A filter-regulator and a lubricator, joined into one air set, hang beside the left edge of a press's top plate. Design the piece that carries them.

The plate is steel and 30 mm thick; its flat side face may be drilled and tapped. Heights are measured down from its upper face. The joiner between the two units has two M5 threads, 12 deep, at 41 and 57 down. They open toward the press, so their screws must come from that side. The air pipe's axis runs 26.65 outside the joiner's back. From 61 down, each unit widens into a round collar 64 across, centred on that axis 37 to either side of the joiner.

The set weighs about 1 kg, and a hand may lean down on it, over the pipe, with 200 N. Water and oil drip there, and the press shakes. 300 a year.

The joiner's screws enter from the press's side, so they have to sit below the plate. A flat T does this without a bend: its bar lies on the plate's side face, and its tongue hangs down behind the joiner. It is laser cut from 6.35 mm S235 and zinc plated against the drips.

The bar is 70 x 18, with two M6 screws 44 apart at half the plate's thickness. The tongue ends 65 down. The upper M5 head, 8.5 across, clears the plate's underside by 41 - 30 - 4.25 = 6.75, so it can be fitted with the hanger in place.

The tongue is 32 wide, which lets it pass between the two collars with about 2 to spare on each side.

A hand leaning down over the pipe, 26.65 + 6.35 = 33 from the plate, gives 200 x 33 = 6,600 N mm. Across the upper M5 hole the section modulus is 26.5 x 6.35² / 6 = 178 mm3, so the steel sees 37 N/mm2. The weight of the set hardly counts.

CAD program (OpenSCAD, mm):

```openscad
// Air set hanger. A flat T; the origin lies between the two screws into the top plate, 15 below its upper face, and y points up.
// AIR_Z and HANGER_Z are heights above the press's underside, which lies 470 below that face.

$fn = 96;

M5_CLEAR = 5.5;  // clearance drill
M6_CLEAR = 6.6;
AIR_Z = 421;
SHEET_T = 6.35;  // 1/4 inch plate
HANGER_W = 70;
HANGER_H = 18;
HANGER_TONGUE_W = 32;
HANGER_SCREW_PITCH = 44;
HANGER_Z = 455;
HANGER_CORNER = 3;
JOINER_SCREW_PITCH = 16;
HANGER_DROP = HANGER_Z - AIR_Z;
HANGER_TONGUE_H = HANGER_DROP + JOINER_SCREW_PITCH;

module blank() {
    square([HANGER_W, HANGER_H], center = true);
    translate([-HANGER_TONGUE_W / 2, -HANGER_TONGUE_H])
        square([HANGER_TONGUE_W, HANGER_TONGUE_H]);
}

// Rounds the outer and the inner corners
module rounded(r) {
    offset(r = r) offset(delta = -r)
        offset(r = -r) offset(delta = r)
            children();
}

module hanger() {
    linear_extrude(SHEET_T)
        difference() {
            rounded(HANGER_CORNER) blank();
            for (side = [-1, 1]) {
                translate([side * HANGER_SCREW_PITCH / 2, 0])
                    circle(d = M6_CLEAR);
                translate([0, side * JOINER_SCREW_PITCH / 2 - HANGER_DROP])
                    circle(d = M5_CLEAR);
            }
        }
}

hanger();
```
